Each of a rescue quadcopter's four arms holds a motor and a leg out from the hub, and guides three 2.4 mm motor leads inside. Measured from the hub's centre, 6 mm wide clamps with 25 mm H8 bores grip it at 46 and 90 mm (hub), 221 and 253 mm (leg), and 342 and 366 mm (motor); each pair of clamp halves closes by only 0.15 mm, and 3 mm locating pins or screws enter from below at 90 and 253 mm and from above at 366 mm. The motor lifts with 30 N at 395 mm, a hard landing pushes up with 243 N at 295 mm, salt spray gets in, and 200 are needed a year.

A straight member with round clamps is best bought as tube: 6061-T6, 25 × 1 mm, sawn, drilled and anodised. It weighs about 68 g.

The landing decides the wall. At the hole 90 mm out, the moment is 243 × 205 mm = 50 N m. With the hole taken off, the section has 382 mm³ left, so the stress is 131 MPa, about half of yield. Thrust alone gives 24 MPa.

The clamps close so little that ordinary tube could stay loose. The outside is therefore drawn and gauged to +0.01/−0.06 mm. With the widest H8 bore the play is 0.093 mm, which the clamps still take up.

The tube runs from 40 to 375 mm, so it passes the end clamps by 3 and 6 mm. Its three locating holes are 3.1 mm and go through one wall only, which keeps the opposite side whole.

The model, in build123d:

```python
"""Arm tube."""

from build123d import *

TUBE_D = 25
TUBE_WALL = 1
TUBE_START, TUBE_END = 40, 375
ROOT_CLAMPS = (46, 90)
LEG_R, LEG_CLAMP_PITCH = 237, 32
LEG_CLAMPS = (LEG_R - LEG_CLAMP_PITCH / 2, LEG_R + LEG_CLAMP_PITCH / 2)
TIP_CLAMPS = (342, 366)
PIN_HOLE = 3.1
PINS = ((LEG_CLAMPS[1], -1), (TIP_CLAMPS[1], 1))  # radius, and under or over the tube
KEY_R = ROOT_CLAMPS[1]
TUBE_HOLES = ((KEY_R, -1), *PINS)

with BuildPart() as tube:
    with BuildSketch(Plane.YZ.offset(TUBE_START)):
        Circle(TUBE_D / 2)
        Circle(TUBE_D / 2 - TUBE_WALL, mode=Mode.SUBTRACT)
    extrude(amount=TUBE_END - TUBE_START)
    with Locations(*[(r, 0, side * TUBE_D / 2) for r, side in TUBE_HOLES]):
        Cylinder(PIN_HOLE / 2, 4 * TUBE_WALL, mode=Mode.SUBTRACT)

result = tube.part
```
